A long thin drive shaft in our robot is a steel tube, 15 mm outside and 12 mm inside. Its rear end needs a solid piece that carries a bearing and a belt pulley.

Count from the bearing's front face, backward positive. The tube ends at −7. The bearing, 10 × 19 × 5, sits from 0 to 5; its inner ring is 12.9 mm across outside. The pulley's hub, 10 mm bore, sits from 6.5 to 19.5 with a 3 × 3 × 8 key in its middle. All of it ahead of the bearing turns inside a 17 mm bore.

Peak torque is 2.8 N m, belt pull about 200 N, speed up to 2,560 rpm, so it must run true with the tube. 300 a year, indoors and dry.

To run true at 2,560 rpm the piece must become one with the tube, so it is welded in and then ground in line with the shaft's other end. That rules out a higher-carbon steel, which can harden and crack beside the weld. S355 is turned from bar.

A spigot of 11.98 mm reaches 20 mm into the tube and aligns it before welding. Then come 5 mm at 15 mm diameter, flush with the tube, and a 2 mm step at 12 mm. That step touches only the bearing's inner ring; a 15 mm shoulder would rub on the outer one.

The last 19.5 mm carries bearing and pulley. It is turned to 10.3 mm and ground to 10 mm after welding; turned to 10 mm at once, it would leave nothing to grind true. A 2 mm centre hole in its end holds it in line for that. The front journal, at the shaft's other end, must run on a centre too: its designer is asked for the same 0.3 mm on its 10 mm seats, and for a 60° countersink 6 mm wide at the mouth of its M4 thread. The key seat, centred at 13 mm, is cut 1.95 mm deep, so that grinding leaves 1.8 mm. The key carries 2.8 / 0.005 = 560 N, about 70 MPa on its straight flank. The belt bends the 10 mm seat by 200 N × 10.5 mm = 2.1 N m, or 21 MPa.

The model, in FreeCAD:

```python
"""Rear journal, as it goes to be welded. z runs backward from the front end of the axis 5 drive tube, in whose 17 mm bore the shaft turns; the bearing's front face lies at z = 830.5."""

import FreeCAD as App
import Part
from FreeCAD import Vector


FOREARM = 795
SLIP = 0.02  # play of keyed hubs and of turned pilots
MITRE_SEAT = (17.5, 31)
BELT_WIDTH = 9
PULLEY_LENGTH = BELT_WIDTH + 4
SHAFT_END = 10
GRINDING = 0.3  # stock on that diameter, ground off after welding
KEY, KEY_LENGTH, KEY_DEPTH = 3, 8, 1.8  # DIN 6885 for a 10 mm shaft; the depth is that of the seat in the shaft
BELT_LEVEL = {5: 203, 6: 218}
CROSS_X = 144
TUBE_FRONT = CROSS_X + MITRE_SEAT[1]  # front end of the axis 5 drive tube, behind the wrist centre
TUBE_LENGTH = FOREARM - TUBE_FRONT + BELT_LEVEL[5] + PULLEY_LENGTH - 1
SHAFT_ENDS = (MITRE_SEAT[0] - MITRE_SEAT[1], TUBE_LENGTH + BELT_LEVEL[6] - BELT_LEVEL[5])
SHAFT_BEARINGS = (0, TUBE_LENGTH - 4.5)


def turn(points):
    """Revolves a closed contour of points (radius, z) about the Z axis."""
    corners = [Vector(r, 0, z) for r, z in points]
    face = Part.Face(Part.makePolygon(corners + corners[:1]))
    return face.revolve(Vector(0, 0, 0), Vector(0, 0, 1), 360)


def key_seat(shaft, middle):
    """The seat of a small key on the +X side of a shaft."""
    floor, top = shaft / 2 - KEY_DEPTH, shaft / 2 + 0.5
    r = KEY / 2
    z0, z1 = middle - (KEY_LENGTH - KEY) / 2, middle + (KEY_LENGTH - KEY) / 2
    a, b = Vector(floor, -r, z0), Vector(floor, r, z0)
    c, d = Vector(floor, r, z1), Vector(floor, -r, z1)
    wire = Part.Wire([
        Part.Arc(a, Vector(floor, 0, z0 - r), b).toShape(),
        Part.LineSegment(b, c).toShape(),
        Part.Arc(c, Vector(floor, 0, z1 + r), d).toShape(),
        Part.LineSegment(d, a).toShape(),
    ])
    return Part.Face(wire).extrude(Vector(top - floor, 0, 0))


MITRE_KEY = sum(MITRE_SEAT) / 2
DRIVE_SHAFT_KEYS = (MITRE_KEY - MITRE_SEAT[1], SHAFT_ENDS[1] - PULLEY_LENGTH / 2)
SHAFT_TUBE, SHAFT_SEAMS, JOURNAL_SPIGOT = (15, 12), (12, SHAFT_BEARINGS[1] - 7), 20
CENTRE_HOLE = [(4.25 / 2, SHAFT_ENDS[1]), (1, SHAFT_ENDS[1] - 1.95), (1, SHAFT_ENDS[1] - 4), (0, SHAFT_ENDS[1] - 4)]  # a 60 degree centre, for grinding

edge = 0.3
front, seam, bearing, end = SHAFT_SEAMS[1] - JOURNAL_SPIGOT, SHAFT_SEAMS[1], SHAFT_BEARINGS[1], SHAFT_ENDS[1]
spigot_r = (SHAFT_TUBE[1] - SLIP) / 2
tube_r = SHAFT_TUBE[0] / 2
shoulder_r = 12 / 2
end_r = (SHAFT_END + GRINDING) / 2
REAR_JOURNAL = [
    (0, front),
    (spigot_r - edge, front), (spigot_r, front + edge), (spigot_r, seam),
    (tube_r - edge, seam), (tube_r, seam + edge), (tube_r, bearing - 2 - edge), (tube_r - edge, bearing - 2),
    (shoulder_r, bearing - 2), (shoulder_r, bearing - edge), (shoulder_r - edge, bearing),
    (end_r, bearing), (end_r, end - edge), (end_r - edge, end),
] + CENTRE_HOLE

piece = turn(REAR_JOURNAL)
piece = piece.cut(key_seat(SHAFT_END, DRIVE_SHAFT_KEYS[1]))  # its depth counts from the ground diameter

result = piece
Part.show(result)
```
